- Second support for a gearmotor that lies in a sealed box; a bracket already holds its front face and takes its torque.
- The gearbox is a steel cylinder, 42 mm across. At this place it rests in a saddle from below, and must be held down.
- Two bosses stand beside it, 29 mm either side of its axis. Their tops lie 23 mm below the axis and take 3.5 mm thread-forming screws from above.
- The box's side walls are 39 mm from the axis at that height. Above the gearbox there is free room.
- Load: the motor's 0.7 kg in any position, and knocks in transport.
- Dry and warm, with no access after assembly. 30,000 a year.

Since the bracket takes the torque, this part only has to keep 7 N of motor, plus knocks, in the saddle. A light moulded arch is enough. In acetal it can give a little as its screws draw it down on the steel. For that, its legs are 0.3 mm short: with the arch laid on the gearbox, the feet's underside is 22.7 mm below the axis, and the screws pull it down to the bosses at 23 mm. If the feet met the bosses just as the arch meets the gearbox, there would be no squeeze, and the mouldings' tolerances could leave the gearbox loose.

The arch follows the gearbox at a radius of 21 mm. It is 12 mm wide at the feet, 10.9 mm at the crown, and 2.6 mm thick. Its feet are 3 mm thick and reach 34 mm from the axis, which leaves 5 mm to the box's walls.

Below the axis the legs spread by 3° instead of running straight down. The core fills the arch and runs on past both sides of the strap. There it shuts against the cavity in line with the legs' inner faces, and upright faces would rub. The screw heads still clear the legs by 1 mm.

The model, in CadQuery:

```python
"""Motor strap. Holds the gearbox down in the box's saddle. z = 0 is the underside of its feet."""

import math
import cadquery as cq

DRAFT = 0.7
SHUT_DRAFT = 3  # of an edge at which the mould's halves shut on each other
CLEAR = {2.9: 3.2, 3.5: 3.9, 4.2: 4.6, 4.8: 5.3}
GEAR_D = 42
BRACKET_DROP = 23  # from the gearbox's axis down to the tops of the bosses
STRAP_SQUEEZE = 0.3  # the legs are so much shorter, so that the screws draw the arch down on the gearbox
STRAP_Y = 29
STRAP_W = 12
STRAP_T = 2.6


def strap_arch(out):
    """The room under the motor's strap, or all that lies so far outside it."""
    r, drop = GEAR_D / 2 + out, BRACKET_DROP - STRAP_SQUEEZE
    slope = math.radians(SHUT_DRAFT)
    knee_y, knee_z = r * math.cos(slope), drop + r * math.sin(slope)
    foot = knee_y + knee_z * math.tan(slope)
    return (
        cq.Workplane("YZ")
        .moveTo(knee_y, knee_z)
        .lineTo(foot, 0)
        .lineTo(-foot, 0)
        .lineTo(-knee_y, knee_z)
        .threePointArc((0, drop + r), (knee_y, knee_z))
        .close()
        .extrude(STRAP_W, both=True)
    )


r, t, end = GEAR_D / 2, STRAP_T, STRAP_Y + 5
outside, inside = strap_arch(t), strap_arch(0)

feet = cq.Workplane("XY").box(2 * STRAP_W, 2 * (end + 1), 3, centered=(True, True, False))
outline = cq.Sketch().rect(STRAP_W, 2 * end).vertices().fillet(2)
envelope = cq.Workplane("XY").placeSketch(outline).extrude(BRACKET_DROP + r + t + 1, taper=DRAFT)
holes = (
    cq.Workplane("XY")
    .pushPoints([(0, STRAP_Y), (0, -STRAP_Y)])
    .circle(CLEAR[3.5] / 2)
    .extrude(3)
)

strap = outside.union(feet).intersect(envelope).cut(inside).cut(holes)

result = strap
```
